- Holds a drone's folding arm level on the ground; flight loads go elsewhere. 480 a year.
- Datum: x outward from the hub's centre, z up from the arm's axis.
- It slides along x between two cheeks 48 mm apart. Their grooves, 5.2 mm wide and 4.3 mm deep at z 24, take 5 mm dowels at x 131 and 159, with 7 mm of travel inward and 1.5 mm outward.
- The arm's ledge starts at x 166, z 23, rises outward at 6°, and is 8 mm long. It pushes up with 150 N, three times that in a hard landing.
- The arm's end comes down from above and must push the latch aside.
- A spring, 6 mm across and 24 mm long when shut, starts at x 117. A stop bar's face is at x 119.
- The roof is at z 30, 3 mm thick, with a slot 47 mm wide from x 148 outward.
- Worked by a thumb, in spray and dust.

The latch must hold without play, yet open by thumb. Its nose reaches 4 mm over the ledge with a matching 6° underside, so the spring wedges it tight as long as it has travel left. With the underside on the ledge's own line it would have hardly any: the dowels' 0.2 mm of play in the grooves lets the nose tip up by 0.14 mm at the ledge, and 1.5 mm outward takes up only 1.5 × tan 6° = 0.16 mm. The 0.02 mm left would be less than the milling errors, so some latches would rattle. The underside therefore lies 0.15 mm lower, at z 22.85 at x 166, which leaves 0.17 mm for those errors. Coming in, the nose's tip still clears the ledge's edge by 4 × tan 6° - 0.15 = 0.27 mm, or by 0.09 mm when the arm's end, rubbing past, tips it down by 0.1 + 11 × 0.2 / 28 = 0.18 mm. A load of 150 N pushes back with only 150 × tan 6° = 16 N, which the spring and friction hold.

I mill it from 6061 and anodise it. The body is 47.6 mm wide, 0.2 mm clear of each cheek, and its back meets the stop bar after exactly 7 mm. Two dowels a side, 28 mm apart, keep it from tipping by more than 0.4°.

The head rises through the roof's slot to z 37, 4 mm above the roof, as a thumb grip. Its outer face leans back 20°, so the descending arm cams it open.

A 15 mm deep bore houses the spring. Two pockets underneath save mass and leave at least 2 mm of metal at the top and towards every bore.

CAD program (CadQuery, mm):

```python
"""Latch."""

import math
import cadquery as cq

TUBE_X = 166
LEDGE_Z = 23
WEDGE = 6  # the slope of the ledge and of the latch's nose: it takes up the play, and locks itself
LATCH_X = 126
LATCH_FRONT = 164
LATCH_NOSE = 170
NOSE_DROP = 0.15  # the nose's underside lies this far below the ledge's line, as the dowels' play lets it tip up
LATCH_W, LATCH_BOTTOM, LATCH_TOP, RAMP_Z, RAMP_ANGLE = 47.6, 19, 29.5, 24.2, 20
LATCH_POCKET, LATCH_POCKET_Y, LATCH_POCKET_DEPTH = (18, 15, 3.2), 13.5, 8.5  # under the latch
THUMB_X, THUMB_W, THUMB_TOP, THUMB_R = 156, 44, 37, 3
DOWELS = [131, 159]
DOWEL_Z = 24
DOWEL_SEAT = 4.97
DOWEL_DEPTH = 10
SPRING_HOLE = 6.6
SPRING_DEPTH = 15


def ledge_z(x):
    return LEDGE_Z + (x - TUBE_X) * math.tan(math.radians(WEDGE))


def nose_z(x):
    return ledge_z(x) - NOSE_DROP


def ramp_x(z):
    return LATCH_NOSE - (z - RAMP_Z) * math.tan(math.radians(RAMP_ANGLE))


LATCH_POCKETS = [(sum(DOWELS) / 2, s * LATCH_POCKET_Y) for s in (-1, 1)]


def latch_head():
    return (
        cq.Workplane("XY", origin=(THUMB_X, 0, LATCH_TOP))
        .box(LATCH_NOSE - THUMB_X, THUMB_W, THUMB_TOP - LATCH_TOP, centered=(False, True, False))
        .edges("|Z and <X")
        .fillet(THUMB_R)
    )


def make_latch():
    """The arm's end cams it back by the ramp on its head, and so does the thumb."""
    latch = (
        cq.Workplane("XZ")
        .polyline([
            (LATCH_X, LATCH_BOTTOM), (LATCH_FRONT, LATCH_BOTTOM), (LATCH_FRONT, nose_z(LATCH_FRONT)),
            (LATCH_NOSE, nose_z(LATCH_NOSE)), (LATCH_NOSE, LATCH_TOP), (LATCH_X, LATCH_TOP),
        ])
        .close()
        .extrude(LATCH_W / 2, both=True)
        .union(latch_head())
    )
    ramp = (
        cq.Workplane("XZ")
        .polyline([(LATCH_NOSE, RAMP_Z), (LATCH_NOSE, THUMB_TOP), (ramp_x(THUMB_TOP), THUMB_TOP)])
        .close()
        .extrude(LATCH_W / 2, both=True)
    )
    length, width, radius = LATCH_POCKET
    pockets = (
        cq.Workplane("XY", origin=(0, 0, LATCH_BOTTOM))
        .pushPoints(LATCH_POCKETS)
        .rect(length, width)
        .extrude(LATCH_POCKET_DEPTH)
        .edges("|Z")
        .fillet(radius)
    )
    spring_hole = (
        cq.Workplane("YZ", origin=(LATCH_X, 0, DOWEL_Z))
        .circle(SPRING_HOLE / 2)
        .extrude(SPRING_DEPTH)
    )
    latch = latch.cut(ramp).cut(pockets).cut(spring_hole)
    for s in (-1, 1):
        seats = (
            cq.Workplane("XZ", origin=(0, s * LATCH_W / 2, DOWEL_Z))
            .pushPoints([(x, 0) for x in DOWELS])
            .circle(DOWEL_SEAT / 2)
            .extrude(s * DOWEL_DEPTH)
        )
        latch = latch.cut(seats)
    return latch


result = make_latch()
```
